We need a roof for an inspection chamber that also serves as the stand for a 150 N tube monitor. The opening is 630 mm wide and 870 mm deep. Its rails have inward slots 8.2 mm wide and 12.2 mm deep, to be sealed with a stock rubber U-strip 2.1 mm thick on each side. A 40 mm square post fills each corner of the frame right up to the opening. The monitor's round foot, 260 mm across, is centred 135 mm from the left edge of the opening and 220 mm from the front. Two stiffening bars, 620 mm long, go underneath, centred across the opening; each has M4 screws 600 mm apart, at 140 and 300 mm from the front. Dust and roof light must stay out. Yearly need: 2.

The slot and strip leave room for a 4 mm board. I take compact phenolic laminate, routed to 644 x 884 mm, so that 7 mm enters each slot.

The corners are cut off by 15 mm. Left square, each would run 7 mm into a post.

Four 4.5 mm holes take the screws of the two bars, which carry the monitor across the width. The bars stop 5 mm short of the rails, so the load passes through the board's edge on its last few millimetres. The worst screw takes 75 x 480 / 600 = 60 N and sits 15 mm from the opening's edge. Spread over about 30 mm of board, that is 60 x 15 / (30 x 4² / 6) = 11 N/mm², which the laminate takes easily.

CAD program (build123d, mm):

```python
"""Roof panel. The origin is the middle of the board; x runs to the right, y to the rear and z up.

The constants describe the whole cabinet, from its outer left front corner on the floor; there the roof's opening starts at x = 530 and y = 40.
"""

from build123d import *

P = 40
HALF = P / 2
CLEAR = {3: 3.4, 4: 4.5, 5: 5.5, 6: 6.6, 8: 9}  # clearance holes
RACK_BAY, CHAMBER, SIDE = 450, 630, 870  # clear widths and clear depth
LOW_BAY = 130  # clear width of the feeder's low bay behind the open door
BASE, POST = 128, 1415  # castor height, corner post length
TOP = BASE + POST
X_LEFT = HALF
X_CENTRE = X_LEFT + RACK_BAY + P
X_RIGHT = X_CENTRE + CHAMBER + P
X_BAY = X_RIGHT + LOW_BAY + P
Y_FRONT = HALF
Y_REAR = Y_FRONT + SIDE + P
Z_BOTTOM, Z_TOP = BASE + HALF, TOP - HALF
Z_REAR, Z_LEDGE, Z_RACK, Z_EAVES = 700, 910, 1105, Z_TOP - P
Z_SHELF, Z_CLAMP = 320, 630
PANEL_T, PANEL_IN, PANEL_CORNER = 4, 7, 15  # thickness, depth in the slots, corners cut off for the posts
Z_FRONT_TOP, Z_BLANK = 1048, 1343  # free edges of the panels "Front" and "Blank", less PANEL_IN
PASSAGE = 480, 735  # gap in the partition for chute, beam and cables, along Y
BEARER_PITCH = 600
BEARERS_Y = 180, 340
DOOR_GAP, DOOR_W = 3, 622


def between(a, b):
    return a + HALF, b - HALF


RACK_X, CHAMBER_X, BAY_X, DEPTH_Y = between(X_LEFT, X_CENTRE), between(X_CENTRE, X_RIGHT), between(X_RIGHT, X_BAY), between(Y_FRONT, Y_REAR)
DOOR_X = CHAMBER_X[1] - DOOR_GAP - DOOR_W, CHAMBER_X[1] - DOOR_GAP
DOOR_Z = Z_BOTTOM + HALF + DOOR_GAP, Z_TOP - HALF - DOOR_GAP
FIELDS = {  # the clear opening that a panel fills, across and up, and the edge that lies in no slot
    "Blank": (RACK_X, (Z_BLANK, Z_TOP - HALF), "bottom"),
    "Front": (RACK_X, (Z_BOTTOM + HALF, Z_FRONT_TOP), "top"),
    "Bay end": (BAY_X, (Z_BOTTOM + HALF, Z_LEDGE + HALF - PANEL_IN - 0.5), "top"),
    "Rear left": (RACK_X, between(Z_BOTTOM, Z_TOP), None),
    "Rear lower": (CHAMBER_X, between(Z_BOTTOM, Z_REAR), None),
    "Rear upper": (CHAMBER_X, between(Z_REAR, Z_TOP), None),
    "Plinth": (DEPTH_Y, between(Z_BOTTOM, Z_SHELF), None),
    "Left upper": (DEPTH_Y, between(Z_RACK, Z_EAVES), None),
    "Partition lower": (DEPTH_Y, between(Z_SHELF, Z_CLAMP), None),
    "Partition front": ((DEPTH_Y[0], PASSAGE[0] - PANEL_IN), between(Z_CLAMP, Z_RACK), "right"),
    "Partition rear": ((PASSAGE[1] + PANEL_IN, DEPTH_Y[1]), between(Z_CLAMP, Z_RACK), "left"),
    "Partition upper": (DEPTH_Y, between(Z_RACK, Z_TOP), None),
    "Inlet": (DEPTH_Y, between(Z_LEDGE, Z_TOP), None),
    "Bay side": (DEPTH_Y, between(Z_BOTTOM, Z_LEDGE), None),
    "Left floor": (RACK_X, DEPTH_Y, None),
    "Chamber floor": (between(X_CENTRE, X_BAY), DEPTH_Y, None),
    "Roof": (CHAMBER_X, DEPTH_Y, None),
    "Door": ((DOOR_X[0] + P, DOOR_X[1] - P), (DOOR_Z[0] + P, DOOR_Z[1] - P), None),
}


def field_size(name):
    return [high - low for low, high in FIELDS[name][:2]]


def field_middle(name):
    return [(high + low) / 2 for low, high in FIELDS[name][:2]]


def in_field(name, across, up):
    return across - field_middle(name)[0], up - field_middle(name)[1]


def panel(name):
    wide, high = field_size(name)
    with BuildPart() as board:
        with BuildSketch() as outline:
            Rectangle(wide + 2 * PANEL_IN, high + 2 * PANEL_IN)
            chamfer(outline.vertices(), PANEL_CORNER)
        extrude(amount=PANEL_T / 2, both=True)
    return board.part


BEARER_SPOTS = [(sum(CHAMBER_X) / 2 + side * BEARER_PITCH / 2, y) for y in BEARERS_Y for side in (-1, 1)]

with BuildPart() as board:
    add(panel("Roof"))
    with Locations(*[in_field("Roof", *spot) for spot in BEARER_SPOTS]):
        Hole(CLEAR[4] / 2)

result = board.part
```
